Between knee and ankle of a child's exoskeleton runs a link that must be set to the child, from 240 to 280 mm between the joints, in steps of 10. Each end goes into a clamping socket with a 16.2 mm bore. The upper socket's flange lies 46 mm below the knee, the lower one's 56 mm above the ankle; in each, the bore's shoulder is 4 mm from the flange, its mouth 44 mm, and a 3 mm cross screw, running fore and aft, 34 mm. A cuff's collar, 14 mm high, also slides on the link and is held by such a screw, in the same steps. A stalled knee bends the link fore and aft with 6.9 N m, and a step on the foot bends it sideways with 9.2 N m. Four a year are needed, for dry rooms.

The shortest setting fixes the length. At 240 mm the two shoulders are 240 − 46 − 56 − 8 = 130 mm apart, so a 130 mm tube just fills them. The saw may leave it up to 0.5 mm short but never long, or at this setting the cross screws miss their holes. At 280 mm it still sits 20 mm deep in each socket.

The cross screws are then between 70 and 110 mm apart. Twelve 3.2 mm holes, every 10 mm from 10 to 120, serve every setting, and the cuff uses the same row.

I take stock 16 × 1 mm tube of aluminium 6063-T6, sawn, drilled in a V-jig and painted black. Fore and aft bending is the harder case, because the holes lie in the stretched and pressed walls. The section modulus there drops from 166 to about 121 mm³, and 6.9 N m gives 57 MPa. Sideways the holes lie near the neutral line, and 9.2 N m gives 55 MPa. Both are about a third of the alloy's yield of 170 MPa, so a thicker wall would only add mass to the leg.

The model, in FreeCAD:

```python
"""Shank tube, standing on its lower end at z = 0; y runs fore and aft."""

import FreeCAD as App
import Part
from FreeCAD import Vector

M3_CLOSE = 3.2
SHANK = 260
HOLDER_TOP = 56
FORK_OUT = 46
TUBE_D, TUBE_WALL, TUBE_SEAT = 16, 1, 4
INDEX_PITCH = 10
TUBE_END = TUBE_SEAT + INDEX_PITCH  # in the middle one of its three places
SHANK_TUBE = SHANK - FORK_OUT - HOLDER_TOP - 2 * TUBE_END
Y = Vector(0, 1, 0)

tube = Part.makeCylinder(TUBE_D / 2, SHANK_TUBE)
tube = tube.cut(Part.makeCylinder(TUBE_D / 2 - TUBE_WALL, SHANK_TUBE))
holes = [Part.makeCylinder(M3_CLOSE / 2, 2 * TUBE_D, Vector(0, -TUBE_D, z), Y)
         for z in range(INDEX_PITCH, SHANK_TUBE, INDEX_PITCH)]

result = tube.cut(holes)
Part.show(result)
```
